- The fixed tool of a clinching tong: sheet is pressed into it to form an 8 mm round joint.
- Datum: the tool axis and a hardened backing face, 45 behind the sheet.
- Mounting on that face: M5 thread 18 below the axis; 4 mm dowels 9.5 and 26.5 below.
- Punch: 6 mm tip with a 0.4 edge radius. It stops with 0.6 of metal left at the joint's bottom.
- Load: 54 kN at each joint.
- Must reach behind narrow flanges, so no wider than 15.
- Oil comes with the punch and must not stay trapped under the sheet.
- A wear part, changed on the robot. One per tong, 100 tongs a year, plus spares.

The narrow flange asks for a slim post, and the mounting asks for a foot. I make both in one piece of O1: a post 13 across that stands 36 proud of a foot 9 thick, which drops 31 below the axis. In the plain post 54 kN gives 54,000 ÷ 133 = 406 N/mm²; a 0.8 radius joins it to the foot.

The cavity is 8 across and 1.2 deep to its anvil. A ring groove 0.4 deeper lets the metal spread sideways and lock the sheets, and a 0.3 radius at the mouth keeps them from being cut. A 0.8 mm drain from the groove's floor meets a cross hole, so oil can escape.

The die is milled, hardened, ground on its back and in its dowel holes, and the cavity polished. O1 hardens simply but wears sooner than coated high-speed steel. One M5 screw and two slip-fit dowels make the change quick.

The part in FreeCAD (millimetres):

```python
"""Die, standing on its back: the origin is where the tool axis meets the backing face, z runs toward the sheet, and what the brief calls below is -y here."""

import math
import FreeCAD as App
import Part
from FreeCAD import Vector

UP = Vector(0, 0, 1)
DOWN = Vector(0, 0, -1)
BOX_SIDE = Vector(0, -1, 0)
CLEAR = {3: 3.4, 4: 4.5, 5: 5.5, 6: 6.6, 8: 9, 10: 11, 12: 13.5, 14: 15.5}  # ISO 273 medium
SLIP = 0.03
ROOT_R = 0.8  # at the shoulders of hardened pieces

DIE_SCREW_Z, DIE_DOWELS_Z, DIE_DOWEL = -18, (-9.5, -26.5), 4  # from the tool axis
DIE_D = 13
DIE_L = 45
DIE_FOOT = 9
DIE_FOOT_DROP = 31
DIE_EDGE = 0.8
JOINT_D = 8
DIE_DEPTH = 1.2
DIE_GROOVE = (1.9, 0.4, 1)
DIE_MOUTH = 0.3
ANVIL_Z, ANVIL_R = DIE_L - DIE_DEPTH, JOINT_D / 2 - DIE_GROOVE[0]
DIE_CAVITY = [(0, ANVIL_Z), (ANVIL_R, ANVIL_Z),
              (ANVIL_R + DIE_GROOVE[1], ANVIL_Z - DIE_GROOVE[1], DIE_GROOVE[2]),
              (JOINT_D / 2, ANVIL_Z - DIE_GROOVE[1], DIE_GROOVE[2]),
              (JOINT_D / 2, DIE_L, DIE_MOUTH), (DIE_D, DIE_L), (DIE_D, DIE_L + 5), (0, DIE_L + 5)]
# diameter, depth, the way that the tool goes, mouths
DIE_HOLES = [(9.5, 5.2, DOWN, [(0, DIE_SCREW_Z, DIE_FOOT)]),
             (CLEAR[5], DIE_FOOT, UP, [(0, DIE_SCREW_Z, 0)]),
             (DIE_DOWEL + SLIP, DIE_FOOT, UP, [(0, z, 0) for z in DIE_DOWELS_Z])]
DRAIN_R, DRAIN_L = 2.9, 5  # lets oil out from the groove's floor, which is square to the drill
RUN_IN = 1  # the cross drill starts clear of the round side
DIE_DRAIN = [(0.8, DRAIN_L, DOWN, [(0, DRAIN_R, ANVIL_Z)]),
             (1.2, DIE_D / 2 - DRAIN_R + 0.4 + RUN_IN, BOX_SIDE, [(0, DIE_D / 2 + RUN_IN, ANVIL_Z - DRAIN_L + 0.3)])]


def outline(points):
    """A face in the XZ plane through corners (x, z) or (x, z, radius)."""
    corners = [Vector(p[0], 0, p[1]) for p in points]
    arcs = []
    for k, (x, z, *radius) in enumerate(points):
        here = corners[k]
        if not radius:
            arcs.append((here, None, here))
            continue
        r = radius[0]
        a = (corners[k - 1] - here).normalize()
        b = (corners[(k + 1) % len(corners)] - here).normalize()
        half = a.getAngle(b) / 2
        reach = r / math.tan(half)
        middle = here + (a + b).normalize() * (r / math.sin(half) - r)
        arcs.append((here + a * reach, middle, here + b * reach))
    edges = []
    for k, (start, middle, end) in enumerate(arcs):
        edges.append(Part.LineSegment(arcs[k - 1][2], start).toShape())
        if middle is not None:
            edges.append(Part.Arc(start, middle, end).toShape())
    return Part.Face(Part.Wire(edges))


def turned(points):
    return outline(points).revolve(Vector(0, 0, 0), UP, 360)


def drill(piece, table):
    for d, depth, along, mouths in table:
        for mouth in mouths:
            piece = piece.cut(Part.makeCylinder(d / 2, depth, Vector(*mouth), along))
    return piece


def die_foot():
    r = DIE_D / 2
    sides = Part.makePolygon([Vector(-r, 0, 0), Vector(-r, -DIE_FOOT_DROP, 0),
                              Vector(r, -DIE_FOOT_DROP, 0), Vector(r, 0, 0)])
    top = Part.Arc(Vector(r, 0, 0), Vector(0, r, 0), Vector(-r, 0, 0)).toShape()
    foot = Part.Face(Part.Wire(sides.Edges + [top])).extrude(Vector(0, 0, DIE_L))
    corners = [e for e in foot.Edges
               if e.CenterOfMass.y < -DIE_FOOT_DROP + 0.01 and abs(e.CenterOfMass.x) > 1]
    return foot.makeFillet(2, corners)


die = turned([(0, 0), (1.5 * DIE_FOOT_DROP, 0), (1.5 * DIE_FOOT_DROP, DIE_FOOT),
              (DIE_D / 2, DIE_FOOT, ROOT_R),
              (DIE_D / 2, DIE_L - DIE_EDGE), (DIE_D / 2 - DIE_EDGE, DIE_L), (0, DIE_L)])
die = die.common(die_foot()).removeSplitter()
die = die.cut(turned(DIE_CAVITY))
die = drill(die, DIE_HOLES + DIE_DRAIN)

result = die.removeSplitter()
Part.show(result)
```
